When a powered leg joint runs to its end, a solid block should meet something soft before it meets metal. Design that soft piece.

Radii are from the joint's axis. The piece sits in a pocket in a flat link 12 mm thick, or 15 in the other joint. The pocket spans radii 31.5 to 47 and is 15° long, closed behind and open toward the block. The block's flat face covers radii 28 to 46.4. A metal shoulder beside the pocket stops the block 4° after first contact.

At stall the drive pushes with 43 N m, and it must then still be held off the metal. It may also arrive at speed. The pocket has a cover on one side. Indoors, some grease. 320 a year, one shape for every place.

43 N m at a mean radius of 39.25 mm is 1,100 N. On a pad 14 mm wide and 10 thick that makes 7.8 MPa, too much for soft rubber within 4° of travel. Polyurethane rubber of 95 Shore A should yield by about 2° at that pressure, half the way to the metal; this is an estimate to be tested.

The piece is a 15° slice of a ring, so its back lies flat on the pocket's end and its front meets the block squarely. It spans radii 32.25 to 46.25. That leaves 0.75 mm on each side, because rubber keeps its volume and a pad that fills its pocket could not be squeezed. The 10 mm thickness leaves room in the 12 mm link as well.

It is water-jet cut from 10 mm sheet and glued in. A laser would char polyurethane this thick and give off poisonous fumes. The shape is symmetrical, so one piece fits both ends of every joint.

The part in build123d (millimetres):

```python
"""Stop buffer. Polyurethane rubber of 95 Shore A: 8 MPa and 2 degrees at stall, and 3.5 J taken up before metal meets metal."""

import math
from build123d import *

STOP_SLOT_R = (27, 47)
POCKET_R, BUFFER_W, BUFFER_T, BUFFER_ANGLE = 31.5, 14, 10, 15  # the buffers have room to bulge


def sin(degrees):
    return math.sin(math.radians(degrees))


def cos(degrees):
    return math.cos(math.radians(degrees))


def polar(r, degrees):
    return r * cos(degrees), r * sin(degrees)


def sector(radii, first, last):
    """Part of a ring, between two angles."""
    inner, outer = (Edge.make_three_point_arc(*[polar(r, a) for a in (first, (first + last) / 2, last)]) for r in radii)
    face = Face(Wire([Edge.make_line(inner @ 0, outer @ 0), outer, Edge.make_line(outer @ 1, inner @ 1), inner]))
    return face if face.normal_at().Z > 0 else -face


middle = (POCKET_R + STOP_SLOT_R[1]) / 2
with BuildPart() as buffer:
    extrude(sector((middle - BUFFER_W / 2, middle + BUFFER_W / 2), -BUFFER_ANGLE / 2, BUFFER_ANGLE / 2), BUFFER_T / 2, both=True)

result = buffer.part
```
